- Top of a lifting robot: 1000 kg racks rest on it, perhaps on four spots of 2.5 kN anywhere. Nothing may stand above it except two cones.
- Datum: centre of the plate, x lengthways.
- Below: a steel frame with bearers along y = ±125 mm, and M8 threads at x = ±340, ±380 and ±420, y = ±133 mm.
- Trim strips and a bellows hang under the edge, out to x = ±600 and y = ±260 mm, and must be covered.
- Cones at x = ±300, y = 0: spigot 24.8 mm, drawn down by a screw from below. They locate the rack.
- Load sensors at (518, 158) and (-518, -158): a 12 mm sensing face near the top, four M4 screws on 28 x 20 mm.
- 200 a year.

The plate is 1200 x 520 mm, which just covers the strips and bellows. Its thickness follows from the flush screws: an M8 button head needs a counterbore 5 mm deep, and 8 mm leaves 3 mm under it, where 6 mm would leave 1 mm. Strength then has room. A 2.5 kN spot midway between the bearers gives 2500 x 250 / 4 / (250 x 8² / 6) = 59 MPa in S355.

The outline is laser-cut, and the small holes are drilled. The two 25 mm cone holes are reamed afterwards, because they set where the rack sits. The twelve counterbores are 20 mm wide.

Each sensor looks through a 12.5 mm hole, and its four M4 screws are countersunk. There are also twelve 8 mm and eight 6 mm holes. The top edge has a 0.5 mm chamfer. The plate is zinc-plated, since racks would scrape paint off.

The model, in CadQuery:

```python
"""Table plate."""

import cadquery as cq

TABLE_X = 600
TABLE_Y = 260
TABLE_T = 8
TABLE_CORNER_R = 2
TABLE_CHAMFER = 0.5
CONE_X = 300
CONE_PILOT = 25
TABLE_ROW, TABLE_ROW_Y, TABLE_BORE, TABLE_BORE_DEEP = (340, 380, 420), 133, 20, 5
TABLE_TAPS = [(380, 65), (380, 93), (380, -65), (380, -93), (458, -73), (458, -100)]
LOAD_SENSOR, SPARE_SENSOR, SENSOR_SCREWS = (518, 158), (222, 203), (28, 20)
CLEAR = {3: 3.4, 4: 4.5, 5: 5.5, 6: 6.6, 8: 9, 10: 11}
SINK = 2.24  # ISO 10642 head, in diameters
HALVES = [1, -1]  # much of the robot is the same after half a turn


def both(*points):
    return [(half * x, half * y) for half in HALVES for x, y in points]


def on(places, inner):
    return [(px + x, py + y) for px, py in places for x, y in inner]


def four(x, y):
    return [(x, y), (x, -y), (-x, -y), (-x, y)]


def grid(dx, dy):
    return four(dx / 2, dy / 2)


TABLE_SCREWS = [p for x in TABLE_ROW for p in four(x, TABLE_ROW_Y)]


def make_table_plate():
    return (
        cq.Workplane("XY")
        .box(2 * TABLE_X, 2 * TABLE_Y, TABLE_T, centered=(True, True, False))
        .edges("|Z")
        .fillet(TABLE_CORNER_R)
        .faces(">Z")
        .edges()
        .chamfer(TABLE_CHAMFER)
        .faces(">Z")
        .workplane(origin=(0, 0, 0))
        .pushPoints(TABLE_SCREWS)
        .cboreHole(CLEAR[8], TABLE_BORE, TABLE_BORE_DEEP)
        .pushPoints([(-CONE_X, 0), (CONE_X, 0)])
        .hole(CONE_PILOT)
        .pushPoints(both(*TABLE_TAPS))
        .hole(8)
        .pushPoints(on(both(SPARE_SENSOR), grid(*SENSOR_SCREWS)))
        .hole(6)
        .pushPoints(both(LOAD_SENSOR))
        .hole(12.5)
        .pushPoints(on(both(LOAD_SENSOR), grid(*SENSOR_SCREWS)))
        .cskHole(CLEAR[4], SINK * 4, 90)
    )


result = make_table_plate()
```
